At the far end from the motor, a short linear axis needs a block that supports its ball screw and closes its channel. Heights are from the channel's back, in mm.

- Channel: floor at 9, drawn walls 82 apart and 56 high. M3 screws come up through the floor at ±34, and a 4 mm dowel at 10 from the middle.
- Ball screw: axis at 41, in a 608 bearing (8 × 22 × 7). The motor end fixes the screw lengthwise; this end must let it grow.
- Cover strip: 56 wide, underside at 71, M3 screws at ±12.
- A 14 mm buffer is glued to the inner face, 33 off the middle and 33 high. A stalled axis pushes it with 500 N.
- Every millimetre of length adds to an axis that has to stay short. 40 a year.

Length is what counts, so I start from the bearing. It is 7 wide and gets a seat 7.5 deep, which lets it slide 0.5 as the screw warms. A lip of 2.5 closes the seat, and the block is 10 long. The seat is 22.02, a sliding fit. With a 14 mm hole through it, the lip touches only the outer ring.

It is milled from 6061-T6 plate, with the bearing seat bored. The block is 81.4 wide, 0.3 clear of each drawn wall. The dowel, not the walls, sets the bearing in line. The top narrows to 60 at the cover.

The short length has a price. A stall puts 500 N at 24 above the floor, 12 N m, almost all on the nearer screw. With only 5 mm from screw to edge that is about 2,400 N, close to what an M3 screw bears. The limit sensors have to keep this rare.

The part in CadQuery (millimetres):

```python
"""Reach idle block."""

import cadquery as cq

STOCK_PLAY = 0.3  # where a machined face meets a drawn tube or an extrusion
BEARING_SLIP = 0.02
BEARING_FLOAT = 0.5
END_DOWEL = (4, 16, 10)
_, seat, bearing_wide = (8, 22, 7)
w, wall, floor, side = 88, 3, 9, 56
axis, roof, cover = 41, 71, 28
block_y, cover_y = 34, 12
idle = 10
end_screw = 3
inner = w / 2 - wall
wide = inner - STOCK_PLAY

end = (
    cq.Workplane("YZ")
    .polyline([
        (wide, floor), (wide, side), (cover + 2, roof),
        (-cover - 2, roof), (-wide, side), (-wide, floor),
    ])
    .close()
    .extrude(idle)
    .edges("|X").edges("<Z").chamfer(1)
)

# Block screws and the dowel, from below
underside = cq.Workplane("XY", origin=(idle / 2, 0, floor))
end = end.cut(
    underside.pushPoints([(0, -block_y), (0, block_y)]).circle(end_screw / 2).extrude(4 * end_screw)
)
# Cover screws, from the roof
end = end.cut(
    cq.Workplane("XY", origin=(idle / 2, 0, roof))
    .pushPoints([(0, -cover_y), (0, cover_y)])
    .circle(3 / 2)
    .extrude(-11)
)
end = end.cut(
    underside.center(0, END_DOWEL[2]).circle(END_DOWEL[0] / 2).extrude(END_DOWEL[1] - floor + 2)
)

# Bearing seat, with a smaller bore right through
bearing = cq.Workplane("YZ", origin=(idle, 0, axis))
end = end.cut(bearing.circle((seat + BEARING_SLIP) / 2).extrude(-(bearing_wide + BEARING_FLOAT)))
end = end.cut(bearing.circle((seat - 8) / 2).extrude(-idle))

result = end
```
